This is the uppermost cross member at the back of a welded steel cabinet, one per cabinet, 30 a year.

It runs between two rear posts of 38.1 mm square tube whose inner faces are 621.4 mm apart. Measure x from mid-width and z from the floor. Its axis is at z = 1,348, and its rear face must lie flush with the posts.

Two thin sheets meet on that rear face with their seam at z = 1,348: a cap above and a removable cover below. Each is held to this member by M5 screws at x = ±111, the cap's at z = 1,358 and the cover's at z = 1,338. They are put in from behind, with no access inside. A 4.76 mm bracket for a 0.5 kg signal tower is welded to the front face near the right end, between z = 1,358 and 1,363. The right post also carries a 4.5 kg monitor on a swing arm, up to 0.72 m out from the post. The holes for the sheets' screws are drilled in the welded frame, which is then powder coated.

The signal tower and the two sheets weigh little. The monitor and its arm load the right post with up to about 45 N m. If all of that came into this member, even a 25.4 mm tube with a 2 mm wall would see only about 35 MPa, and S235 yields at 235, so the screw rows choose the section. They lie 10 mm above and below the axis. A 25.4 mm tube with 3 mm corners is flat for only 9.7 mm each side, so the holes would run into its corners. A 38.1 mm tube is flat for 16 mm. It also matches the posts, so both faces come flush.

I saw it from S235 tube with a 2 mm wall, square at both ends, 621.4 mm long.

A 2 mm wall is too thin for a good M5 thread and the inside cannot be reached, so the four holes take blind rivet nuts. Each is 7 mm, countersunk so that the nut's head sits level and the sheets lie flat.

Welding closes both ends before the four holes are drilled, so a 3 mm hole in the underside lets the hot gas out.

CAD program (CadQuery, mm):

```python
"""Top rail.

The origin is on the tube's axis at its left end, seen from the cabinet's front.
z runs along the tube to the right, x to the rear and y up.
"""

import cadquery as cq

SHEET = 1.21
TUBE, TUBE_WALL, TUBE_R = 38.1, 2, 3
WIDTH = 700
SIDE_X = WIDTH / 2
FRAME_X = SIDE_X - SHEET
INNER_X = FRAME_X - TUBE
VENT_X = -180
SEAM_ROW, SEAM_OFFSET = (-111, 111), 10
RIVET_NUT_WALL = 1
RIVET_NUT_HEAD = 1.3

length = 2 * INNER_X
bore = TUBE - 2 * TUBE_WALL
d = 5 + 2 * RIVET_NUT_WALL

inside = (
    cq.Workplane("XY")
    .rect(bore, bore)
    .extrude(length)
    .edges("|Z")
    .fillet(TUBE_R - TUBE_WALL)
)
tube = (
    cq.Workplane("XY")
    .rect(TUBE, TUBE)
    .extrude(length)
    .edges("|Z")
    .fillet(TUBE_R)
    .cut(inside)
)

# Holes for rivet nuts on both sides of the cap seam, drilled after welding
part = (
    tube.copyWorkplane(cq.Workplane("YZ", origin=(TUBE / 2, 0, 0)))
    .pushPoints([(s * SEAM_OFFSET, x + INNER_X) for s in (-1, 1) for x in SEAM_ROW])
    .cskHole(d, d + 2 * RIVET_NUT_HEAD, 90, depth=TUBE / 2)
)

# Weld vent
part = (
    part.copyWorkplane(cq.Workplane("XZ", origin=(0, -TUBE / 2, 0)))
    .pushPoints([(0, VENT_X + INNER_X)])
    .hole(3, depth=TUBE / 2)
)

result = part
```
